- In a prosthetic knee's damper, this valve keeps a bypass shut while the wearer stands, and opens it when a cone pushes its nose outward.
- Datum: the valve block's back face; depths along the valve's axis.
- Bore: 6.5 H6 to 17.2 mm, then 6.3 mm to the floor at 17.7 mm. A ring groove, 8.5 mm across, lies in it from 15.9 to 16.7 mm and carries up to 210 bar.
- Beyond the floor, a 4 mm port leads to the cylinder.
- Cone: 30 degrees to the cylinder's axis, which is square to this one. On this valve's axis its face lies 25.25 mm deep at rest, and 24.76 mm deep when it pushes; the bypass must then be open. The screw of the knee's bumper sets how readily the cone comes out, and so takes up tolerances; at the knee's metal stop the face lies 24.27 mm deep.
- Return spring: 4 mm outside, 10.5 mm long as fitted, its outer end at 5 mm. The screw that holds it ends 8.3 mm deep.
- Once the bypass is open, the oil that flows through it to the port must hold the spool open after the cone has sunk back. When the flow ends, the spring shuts it.
- It must slide freely in silicone oil.
- Yearly need: 200.

The cone's face comes out by 0.49 mm, and 0.02 mm of that goes as clearance at rest. Only 0.47 mm of push is left, so the sealing edge decides the rest.

- **Overlap.** The land's front edge lies at 17.15 mm, 0.45 mm past the groove's deeper edge. The push uncovers it, all round at once, but by only 0.02 mm. Errors of length can use that up; the bumper's screw must then be set softer, so that the cone comes further.
- **Land.** It reaches back to 11 mm, and is ground to 6.494 mm, which leaves 0.006 mm of play in the smallest bore. Metal seals on metal: an O-ring would drag, and would be cut at the groove.
- **Travel.** The spool can go 2.7 mm out before it meets the screw.
- **Nose.** A 3 mm stem passes the port and ends 25 mm deep in a 1.5 mm radius, on which the cone slides.
- **Collar.** 3.8 mm across and 1.3 mm long, it fills the mouth of the port but for 0.1 mm all round. Oil that flows through this gap keeps a higher pressure on the spool's front, and so holds the spool open without the cone.
- **Vent.** A 1.2 mm hole runs right through, so oil behind the spool can escape and its back sees only the pressure beyond the port. With the bypass shut, both ends see the same; with oil flowing, the front sees more.
- **Spring pocket.** 4.3 mm across, with its floor at 15.5 mm.

I turn it from stainless 420, harden it to 50 HRC so that edge and nose last, then grind the land.

CAD program (CadQuery, mm):

```python
"""Stance spool."""

import math
import cadquery as cq

SPOOL_D = 6.5
SPOOL_DEPTH = 17.7
SPOOL_STEM_D = 3
SPOOL_PORT_D = 4
SPOOL_GROOVE_DEPTH = 16.7
SPOOL_PLAY = 0.006
SPOOL_R, SPOOL_BACK, SPOOL_TIP, SPOOL_OVERLAP, COLLAR_R, COLLAR_L = (SPOOL_D - SPOOL_PLAY) / 2, -11, -25, 0.45, SPOOL_PORT_D / 2 - 0.1, 1.3
SPOOL_EDGE = -SPOOL_GROOVE_DEPTH - SPOOL_OVERLAP
SPOOL_POCKET_D = 4.3
SPOOL_POCKET = -15.5
SPOOL_VENT_D = 1.2

spool = (
    cq.Workplane("XZ")
    .moveTo(SPOOL_VENT_D / 2, SPOOL_TIP + (SPOOL_STEM_D - math.sqrt(SPOOL_STEM_D**2 - SPOOL_VENT_D**2)) / 2)
    .radiusArc((SPOOL_STEM_D / 2, SPOOL_TIP + SPOOL_STEM_D / 2), -SPOOL_STEM_D / 2)
    .lineTo(SPOOL_STEM_D / 2, -SPOOL_DEPTH - COLLAR_L)
    .lineTo(COLLAR_R, -SPOOL_DEPTH - COLLAR_L)
    .lineTo(COLLAR_R, -SPOOL_DEPTH)
    .lineTo(SPOOL_R - 0.3, -SPOOL_DEPTH)
    .lineTo(SPOOL_R - 0.3, SPOOL_EDGE)
    .lineTo(SPOOL_R, SPOOL_EDGE)
    .lineTo(SPOOL_R, SPOOL_BACK)
    .lineTo(SPOOL_POCKET_D / 2, SPOOL_BACK)
    .lineTo(SPOOL_POCKET_D / 2, SPOOL_POCKET)
    .lineTo(SPOOL_VENT_D / 2, SPOOL_POCKET)
    .close()
    .revolve(360, (0, 0, 0), (0, 1, 0))
)

result = spool
```
